A depth camera looks out through a window in the nose of an indoor robot. Please design its mount; we need 300 a year.

Datum: the base plate's top, on the robot's centre line, directly below the camera's flat back. The camera is 72 wide, 25 high and 22 deep, weighs 60 g, and has two M3 threads in its back, 32 mm apart and 23.2 mm above the plate. The window is 2 mm ahead of its front. The plate has two M4 threads, also 32 mm apart, 14 mm behind the datum.

A lidar stand straddles the space from 4 mm behind the datum: its legs leave 62 mm between them, and the underside of its top is 51 mm up. It is fitted after the camera.

The camera must be turned a few degrees left or right to set it square. A tug on its cable may reach 20 N.

The camera needs a stiff vertical face and a foot that can be turned slightly. An angle of 1.9 mm DC01 with one fold gives both.

The foot runs 22 mm back, under the lidar stand. At 48 wide, the bracket leaves 7 mm to each of the stand's legs. The face is 34 high, with two 3.4 mm holes at the camera's threads, screwed from behind.

The foot's two holes are slots, 6.5 x 4.5 mm, running fore and aft. Each end can shift 1.25 mm either way on its M4 screw. Moved in opposite directions, they turn the camera about 3 degrees to either side before its corner meets the window.

A 20 N pull at the camera's height gives 0.46 N m at the fold, or 16 MPa, so the setting does not bend away.

The part in CadQuery (millimetres):

```python
"""Camera bracket."""

import cadquery as cq

T_PART = 1.9
T_BASE = 4.76
CLEAR = {3: 3.4, 4: 4.5, 5: 5.5, 6: 6.6, 8: 9}  # ISO 273 medium clearance holes
FRONT_WINDOW_Z = 122
Z_BASE = 94
Z_FLOOR = Z_BASE + T_BASE
CAMERA_SCREWS = 32
CAMERA_BRACKET, CAMERA_FOOT_HOLE = (48, 22, 34), 14

width, depth, height = CAMERA_BRACKET
section = [(0, height), (0, 0), (depth, 0), (depth, T_PART), (T_PART, T_PART), (T_PART, height)]

bracket = (
    cq.Workplane("YZ")
    .polyline(section)
    .close()
    .extrude(width / 2, both=True)
    .edges("|X and <Y and <Z")
    .fillet(2 * T_PART)
    .edges(cq.selectors.NearestToPointSelector((0, T_PART, T_PART)))
    .fillet(T_PART)
)
bracket = (
    bracket.copyWorkplane(cq.Workplane("XY"))
    .pushPoints([(-CAMERA_SCREWS / 2, CAMERA_FOOT_HOLE), (CAMERA_SCREWS / 2, CAMERA_FOOT_HOLE)])
    .slot2D(CLEAR[4] + 2, CLEAR[4], 90)  # to aim the camera
    .cutBlind(T_PART)
)
bracket = (
    bracket.copyWorkplane(cq.Workplane("XZ"))
    .pushPoints([(x, FRONT_WINDOW_Z - Z_FLOOR) for x in (-CAMERA_SCREWS / 2, CAMERA_SCREWS / 2)])
    .hole(CLEAR[3])
)

result = bracket
```
